- A tool carousel on a milling machine stands in a round shroud with one opening, through which tools reach the spindle. This part closes the opening while the machine cuts, and keeps chips and coolant off the stored tapers.
- It hangs from a flat 2 mm steel shutter plate that swings 75 degrees about the carousel's axis. The plate's rim has a radius of 246 mm there.
- Measure radii from that axis, and depths from the plate's underside.
- The shroud's wall has an outside radius of 242 mm and reaches from 4 to 145 mm deep. Its opening spans 33 degrees.
- The stored tapers, with their pull studs, stand between 7 and 108 mm deep.
- The milling head passes at a radius of 273 mm.
- The part must never rub on the shroud. It carries only its own weight.
- One per machine, 400 a year.

Since the shutter swings about the shroud's own axis, a curved wall keeps the same gap everywhere. I roll the sheet to an outside radius of 246 mm, flush with the plate's rim. At 2 mm thick its inside runs 2 mm off the shroud. A flat sheet with that gap in its middle would stand 13 mm off at both edges and let chips in.

The skirt spans 34 degrees, so it laps over each edge of the 33 degree opening by half a degree, or 2 mm. It hangs 142.8 mm down, well below the tapers, and weighs about 0.3 kg.

DC01 sheet is cut to a plain rectangle, rolled, and welded by its upper edge under the plate. It is powder coated after welding, which also covers the seam against coolant. It needs no holes or folds, as the curve itself stiffens it.

CAD program (CadQuery, mm):

```python
"""Shutter skirt.

The z axis is the carousel's. Heights count up from the shop floor, and the plate's underside lies at z = 1507.8."""

import cadquery as cq

SHEET = 2  # the sheet's thickness
SHROUD_R = 242
SHROUD_Z = (1363, 1507)
SHUTTER_ANGLE = 17
GLIDE_T = 0.8


def mid(span):
    return (span[0] + span[1]) / 2


def size(span):
    return span[1] - span[0]


def rolled(r, zs, start, sweep, t=SHEET):
    """A rolled strip with the outside radius r."""
    return (
        cq.Workplane("XZ")
        .moveTo(r - t / 2, mid(zs))
        .rect(t, size(zs))
        .revolve(sweep, (0, 0, 0), (0, 1, 0))
        .rotate((0, 0, 0), (0, 0, 1), start)
    )


SHUTTER_Z = SHROUD_Z[1] + GLIDE_T
SHUTTER_SKIRT = (SHROUD_R + 2 * SHEET, (SHROUD_Z[0] + 2, SHUTTER_Z), -SHUTTER_ANGLE, 2 * SHUTTER_ANGLE)

result = rolled(*SHUTTER_SKIRT)
```
